Two thrust bearings of a ball screw sit in a bored housing. This part closes the bore from below and clamps their outer rings. Datum: the lower face of the bearings.

- Outer ring: 26 mm outside. The inner ring, 14.5 mm outside, turns and must not be touched.
- The bore is 26 mm and its housing ends 1 below the datum. The housing is 42 mm across there, with four M3 threads, 8 deep, on a 34 mm circle.
- A 13 mm collar on the screw turns through the middle.
- The ball nut's screw heads rise to 7.1 below the datum with the knee bent to its last stop, at 94.5°.
- Downward thrust: 3.7 kN in a rare overrun.
- Needed: two a year.

Everything here but the screw holes is round, so I turn it from 7075-T6 bar, then drill it and anodise it.

A spigot of 25.95 mm enters the bore and presses on the outer rings. It is 1.5 long against a depth of 1, so the flange stands 0.5 mm off the housing and the screws' whole force goes into the rings. The centre hole is 22 mm: it clears the inner ring and the collar, and leaves a 2 mm rim on the outer ring.

The flange is 42 across, like the housing, and 4 thick, so the part ends 5.5 below the datum, 1.6 short of the nut's screw heads. The four screws are countersunk, so that nothing stands below the flange as the nut comes up. Each carries 925 N in the overrun, or 184 MPa on its 5.03 mm² of thread.

The model, in FreeCAD:

```python
"""Bearing cap. z points up from the flange's upper face, which lies 1.5 below the bearings' lower face."""

import math
import FreeCAD as App
import Part
from FreeCAD import Vector

LEAD_IN = 0.5
CLEAR = {2.5: 2.9, 3: 3.4, 4: 4.5, 5: 5.5, 6: 6.6}
SUNK = 2.24  # a countersunk head, in thread diameters
BOSS_D = 42
BEARING_D = 26
HOUSING_HOLE = 22
CAP_SPIGOT = 1.5
BEARING_CAP_T = 4
BEARING_CAP_PCD = 34
CAP_SPIGOT_D = BEARING_D - 0.05
BEARING_CAP_BOLTS = [(BEARING_CAP_PCD / 2 * math.cos(math.radians(a)), BEARING_CAP_PCD / 2 * math.sin(math.radians(a))) for a in (0, 90, 180, 270)]


def countersunk(m, depth, base):
    size = (SUNK * m - CLEAR[m]) / 2
    hole = Part.makeCylinder(CLEAR[m] / 2, depth, base)
    head = Part.makeCone(CLEAR[m] / 2 + size, CLEAR[m] / 2, size, base)
    return hole.fuse(head)


cap = Part.makeCylinder(BOSS_D / 2, BEARING_CAP_T, Vector(0, 0, -BEARING_CAP_T))
cap = cap.makeChamfer(LEAD_IN, [e for e in cap.Edges if e.BoundBox.ZMax < -BEARING_CAP_T + 0.01])
cap = cap.fuse(Part.makeCylinder(CAP_SPIGOT_D / 2, CAP_SPIGOT)).removeSplitter()
cap = cap.cut(Part.makeCylinder(HOUSING_HOLE / 2, BEARING_CAP_T + CAP_SPIGOT + 2, Vector(0, 0, -BEARING_CAP_T - 1)))
for x, y in BEARING_CAP_BOLTS:
    cap = cap.cut(countersunk(3, BEARING_CAP_T, Vector(x, y, -BEARING_CAP_T)))

result = cap.removeSplitter()
Part.show(result)
```
